- One side of a robot's lower arm. It carries the outer bearings of shoulder and elbow; the drives are on the other side. 60 a year.
- Datum: shoulder axis and the arm's middle plane. The elbow axis is 270 mm above.
- Bearing rings to hold: 110 mm outside, 13 wide, at the shoulder; 65 mm, 7 wide, at the elbow. Both begin 59 mm from the middle plane.
- The moving housings end 57 mm out.
- The arm's cross barrel ends 47 mm out, centred 118 mm up, 78 x 84 mm. It has four M5 threads on 50 x 56 mm, two 5 mm dowels at ±29 mm standing 5 proud, and a 34 x 70 mm cable opening.
- A cover seats 88 mm out, with M3 screws at (±44, 48) and (±35, 222) mm.
- Eight lines run between plate and cover; seven go on through the elbow's bearing. A cable tie holds these seven to the web, with an M4 screw at (24, 116) mm.
- Allow 300 N radially at the shoulder and 200 N at the elbow.
- Our deburring machine takes 300 mm.

Two bearing seats, a foot on the barrel and a deep rim for the cables call for a shaped part. At 60 a year I sand-cast it in A356. Every opening widens away from the parting, so the mould needs no cores.

The plate is a 5 mm web with a rim round it that reaches the cover, which gives the lines 24 mm of depth. The floor thickens to 17 mm at the shoulder and 11 mm at the elbow. After the seats are bored, 4 mm remains behind each ring as a shoulder. Both seats are bored from the inner face in one setting, which keeps them parallel.

The foot reaches in 12 mm to the barrel. One dowel enters a reamed hole and the other a slot 3 mm longer than wide, so the spacing needn't be perfect. The M5 heads sit in counterbores with 15 mm of metal under them.

At 376 mm it is too long for a 300 mm deburring machine, so its edges are brushed by hand before painting.

The model, in CadQuery:

```python
"""Side plate."""

import math
import cadquery as cq

DRAFT = 1.5  # degrees on the faces of sand castings
BLEND = 5  # where cast bodies meet
STOCK = 2  # on cast faces that are machined
LEAD_IN = 0.5  # chamfer on seats and pilots
TIGHT = 0.008
SLIDE_FIT = 0.02
DOWEL_SLOT = 3  # of two dowels the second enters a slot, which is so much longer than wide and points at the first
PITCH = {3: 0.5, 4: 0.7}
TAP_DRILL = {3: 2.5, 4: 3.3}
CLEAR = {5: 5.5}
BEARING = {"6810": (50, 65, 7), "6817": (85, 110, 13)}
LOWER_ARM = 270
WALL = 5  # of all castings
MARK_D, MARK_DEPTH = 3, 0.5  # dimples that face each other across each joint at its zero
ARM_TIE_AT = (24, 116)
PRONG_IN = 59
PRONG_OUT = 88
PRONG_R, PRONG_WAIST, PRONG_TOP_R = 62, 55, 44
PRONG_BLEND = 120  # between the shoulder and the waist
COVER_SCREWS = [(s * x, z) for x, z in ((44, 48), (35, 222)) for s in (1, -1)]
BARREL, BARREL_R, BARREL_Z, BARREL_END, BARREL_SCREWS, BARREL_DOWELS = (78, 84), 20, 118, 47, (50, 56), 58
BARREL_WAY = (70, 34)  # for the leads of the elbow's motor
SIDE_WEB = PRONG_IN + WALL
RIM = PRONG_OUT + STOCK


def side(y, z=0):
    """The plane of a side view (x, z) at y."""
    return cq.Workplane("XZ", origin=(0, y, z))


def rod(d, start, end, z, d_end):
    """A cone along y, from start to end."""
    return cq.Workplane(obj=cq.Solid.makeCone(d / 2, d_end / 2, end - start, cq.Vector(0, start, z), cq.Vector(0, 1, 0)))


def boss(d, start, end, z):
    """A cast boss, d across at its end and wider toward its root."""
    return rod(d + 2 * (end - start) * math.tan(math.radians(DRAFT)), start, end, z, d)


def turned(outline, at, into):
    """The room that a round feature takes out, from (radius, depth) points; into is its direction along y."""
    return (
        cq.Workplane("XY")
        .polyline([(r, into * depth) for r, depth in outline])
        .close()
        .revolve(360, (0, 0, 0), (0, 1, 0))
        .translate(at)
    )


def tap(d, depth, at):
    r, core, end = d / 2, TAP_DRILL[d] / 2, depth + 2.5 * PITCH[d]
    return turned([(0, 0), (r, 0), (r, depth), (core, depth), (core, end), (0, end + 0.6 * core)], at, -1)


def ream(d, depth, at):
    r, core, end = d / 2, d / 2 - 0.1, depth + 0.6
    return turned([(0, 0), (r, 0), (r, depth), (core, depth), (core, end), (0, end + 0.6 * core)], at, 1)


def bearing_seat(bearing, z):
    _, d, width = BEARING[bearing]
    r = (d - TIGHT) / 2
    return turned([(0, 0), (r + LEAD_IN, 0), (r, LEAD_IN), (r, width), (0, width)], (0, PRONG_IN, z), 1)


def zero_mark(x, z):
    r, depth = MARK_D / 2, MARK_DEPTH + 0.5
    return (
        cq.Workplane("XY", origin=(x - 0.5, PRONG_IN + 4, z))
        .polyline([(0, 0), (0, r), (depth, r), (depth + 0.6 * r, 0)])
        .close()
        .revolve(360, (0, 0, 0), (1, 0, 0))
    )


def prong_outline(y, inset=0):
    """The lower arm from the side: a round shoulder, a slight waist and a taper to the elbow."""
    lean = math.asin((PRONG_WAIST - PRONG_TOP_R) / LOWER_ARM)
    c, s = math.cos(lean), math.sin(lean)
    reach = PRONG_R + PRONG_BLEND
    rise = math.sqrt(reach**2 - (PRONG_WAIST + PRONG_BLEND) ** 2)

    def flank(r):
        return r * c - rise * s, r * s + rise * c

    shoulder_r, top_r = PRONG_R - inset, PRONG_TOP_R - inset
    waist = flank(PRONG_WAIST - inset)
    shoulder = [v * shoulder_r / reach for v in flank(PRONG_WAIST + PRONG_BLEND)]
    high = (top_r * c, LOWER_ARM + top_r * s)
    return (
        side(y)
        .moveTo(-high[0], high[1])
        .lineTo(-waist[0], waist[1])
        .tangentArcPoint((-shoulder[0], shoulder[1]), relative=False)
        .threePointArc((0, -shoulder_r), (shoulder[0], shoulder[1]))
        .tangentArcPoint(waist, relative=False)
        .lineTo(*high)
        .threePointArc((0, LOWER_ARM + top_r), (-high[0], high[1]))
        .close()
        .val()
    )


def drafted(start, end, inset=0):
    """The arm's outline from start to end along y, narrower toward the end."""
    slope = abs(end - start) * math.tan(math.radians(DRAFT))
    return cq.Workplane(obj=cq.Solid.makeLoft([prong_outline(start, inset), prong_outline(end, inset + slope)], True))


# A side of the lower arm, open toward its cover
cover_posts = (
    side(SIDE_WEB)
    .pushPoints([(x + math.copysign(6, x), z) for x, z in COVER_SCREWS])
    .slot2D(24, 12)
    .extrude(SIDE_WEB - RIM, taper=DRAFT)
)
hollow = (
    drafted(RIM, SIDE_WEB, WALL + 0.5)
    .cut(boss(2 * 64, SIDE_WEB, 76, 0))
    .cut(boss(2 * PRONG_WAIST, SIDE_WEB, 70, LOWER_ARM))
    .cut(cover_posts)
)
body = drafted(PRONG_IN, RIM).cut(hollow)

# The foot for the barrel stands on the plate's inner face
foot = (
    side(PRONG_IN, BARREL_Z)
    .placeSketch(cq.Sketch().rect(BARREL[0] + 3, BARREL[1] + 3).vertices().fillet(BARREL_R + 2))
    .extrude(PRONG_IN - BARREL_END + STOCK, taper=4)
)
foot_x, foot_z = BARREL[0] / 2 + 3, BARREL[1] / 2 + 3
body = (
    body.union(foot)
    .edges(
        cq.selectors.BoxSelector(
            (-foot_x, PRONG_IN - 1, BARREL_Z - foot_z), (foot_x, PRONG_IN + 1, BARREL_Z + foot_z), boundingbox=True
        )
    )
    .fillet(BLEND)
)

# Three openings that widen away from the parting
for d, z, y in ((103, 0, 76), (59, LOWER_ARM, 70)):
    body = body.cut(rod(d, PRONG_IN, y, z, d + 1.2))
for y in (SIDE_WEB, BARREL_END - STOCK):
    body = body.cut(side(PRONG_IN, BARREL_Z).slot2D(*BARREL_WAY, 90).extrude(PRONG_IN - y, taper=-2))

# Cover side
body = body.cut(
    side(PRONG_OUT, (LOWER_ARM + PRONG_TOP_R - PRONG_R) / 2)
    .rect(2 * PRONG_R + 6, LOWER_ARM + PRONG_TOP_R + PRONG_R + 6)
    .extrude(-(STOCK + 1))
)
for x, z in COVER_SCREWS:
    body = body.cut(tap(3, 9, (x, PRONG_OUT, z)))
body = body.cut(side(SIDE_WEB - 2, BARREL_Z).rarray(*BARREL_SCREWS, 2, 2).circle(11 / 2).extrude(-4))
body = body.cut(tap(4, 8, (ARM_TIE_AT[0], SIDE_WEB, ARM_TIE_AT[1])))

# Barrel face, with a reamed hole for the first of two dowels, and a slot for the second
barrel_face = side(BARREL_END, BARREL_Z)
body = (
    body.cut(barrel_face.rect(BARREL[0] + 10, BARREL[1] + 10).extrude(STOCK + 1))
    .cut(side(BARREL_END, BARREL_Z).rarray(*BARREL_SCREWS, 2, 2).circle(CLEAR[5] / 2).extrude(BARREL_END - SIDE_WEB))
    .cut(ream(5, 7, (BARREL_DOWELS / 2, BARREL_END, BARREL_Z)))
    .cut(
        side(BARREL_END, BARREL_Z)
        .pushPoints([(-BARREL_DOWELS / 2, 0)])
        .slot2D(5 + DOWEL_SLOT, 5 + SLIDE_FIT)
        .extrude(-7)
    )
)

# Bearing seats and zero marks
body = body.cut(bearing_seat("6817", 0)).cut(bearing_seat("6810", LOWER_ARM))
for r, z in ((PRONG_R, 0), (PRONG_TOP_R, LOWER_ARM)):
    body = body.cut(zero_mark(-r, z))

result = body
```
